- It joins two folding blades to a drone's motor and limits their swing. Motors of both directions use it.
- Datum: the motor's top face, 27 mm across, with a 9.95 mm pilot 2.5 mm high and M3 threads at x = ±9 mm.
- Blades pivot on 6 mm shoulder screws at y = ±20 mm. The screw heads hang below the datum.
- Each blade root is 6 mm thick and 20 mm wide, with a round end about its pivot. It lies between 0.5 mm washers, 14 mm across.
- An upper plate fits over the ends of the screws' shoulders and rests on the top washers. It must touch nothing else, so that blade friction stays as set; 6.4 mm holes in it clear the heads of the M3 screws.
- Blades swing 92.5° each way from straight out, then must stop.
- Each blade pulls outward with 1.1 kN at 4,800 rpm; torque is 1.5 N m.
- Outdoors. 360 a year.

Balance matters as much as strength at 4,800 rpm, so pilot hole, pivots and outline are milled in one set-up. The material is 7075.

The base is 3 mm thick, with a 14 mm round eye at each pivot to match the washers. The upper plate holds the other ends of the shoulders and takes about half the pull, so 0.55 kN on the eye's (14 - 6) x 3 mm gives 23 MPa. If it took no share, 1.1 kN would act 5 mm above the middle of the base: 5.5 N m on a section modulus of 8 x 3² / 6 = 12 mm³ is 458 MPa, and with 46 MPa of direct pull the eye would be at about 500 MPa, where 7075-T6 yields. The motor must never run without the upper plate.

In the middle a boss of 28 x 18.8 mm rises 6.5 mm above the base. Root and washers take 7 mm, so the upper plate clears it by 0.5 mm. The boss's sides are 9.4 mm from the centre and a root comes to 10 mm, so the blade turns freely until its flank meets the boss's corner at about 93°. The shape is symmetrical and serves both directions.

Two 3.4 mm holes through the boss take the M3 screws, and a 10 mm hole fits the pilot.

The model, in build123d:

```python
"""Propeller hub."""

import math
from build123d import *

CLEAR = {3: 3.4, 4: 4.5, 5: 5.5}
SHAFT_HEAD_D = 10
PIVOT_Y = 20
ROOT_T = 6
WASHER_D = 14
WASHER_T = 0.5
BLADE_PIN_D = 6
PROP_HUB_T = 3
PROP_BOSS = (28, 18.8, 3)  # it stops the blades at both ends of their swing
PROP_SCREWS = [(-9, 0), (9, 0)]
PROP_GAP = ROOT_T + 2 * WASHER_T
PROP_CAP_PLAY = 0.5
PROP_BOSS_H = PROP_GAP - PROP_CAP_PLAY


def straights(pulleys):
    """The straight runs of a band laid anticlockwise round pulleys (x, y, radius); a negative radius bends it the other way."""
    runs = []
    for (x0, y0, r0), (x1, y1, r1) in zip(pulleys, pulleys[1:]):
        heading = math.atan2(y1 - y0, x1 - x0) - math.asin((r1 - r0) / math.hypot(x1 - x0, y1 - y0))
        out = Vector(math.sin(heading), -math.cos(heading))
        runs.append((Vector(x0, y0) + out * r0, Vector(x1, y1) + out * r1))
    return runs


def band_edges(pulleys, closed=False):
    runs = straights(pulleys + pulleys[:1] if closed else pulleys)
    edges = []
    for (start, end), following in zip(runs, runs[1:] + [runs[0] if closed else None]):
        edges.append(Edge.make_line(start, end))
        if following and (following[0] - end).length > 1e-6:
            edges.append(Edge.make_tangent_arc(end, end - start, following[0]))
    return edges


def outline(pulleys):
    """The face inside a closed band."""
    return Sketch([Face(Wire(band_edges(pulleys, closed=True)))])


def prop_plate(middle_hole, screw_hole):
    length, width, corner = PROP_BOSS
    x, y = length / 2 - corner, width / 2 - corner
    with BuildSketch() as plate:
        add(outline([(0, -PIVOT_Y, WASHER_D / 2), (x, -y, corner), (x, y, corner), (0, PIVOT_Y, WASHER_D / 2), (-x, y, corner), (-x, -y, corner)]))
        Circle(middle_hole / 2, mode=Mode.SUBTRACT)
        with Locations((0, -PIVOT_Y), (0, PIVOT_Y)):
            Circle(BLADE_PIN_D / 2, mode=Mode.SUBTRACT)
        with Locations(*PROP_SCREWS):
            Circle(screw_hole / 2, mode=Mode.SUBTRACT)
    return plate.sketch


plate = prop_plate(SHAFT_HEAD_D, CLEAR[3])
with BuildPart() as hub:
    extrude(plate, PROP_HUB_T)
    with BuildSketch(Plane.XY.offset(PROP_HUB_T)):
        add(plate)
        RectangleRounded(*PROP_BOSS, mode=Mode.INTERSECT)
    extrude(amount=PROP_BOSS_H)

result = hub.part
```
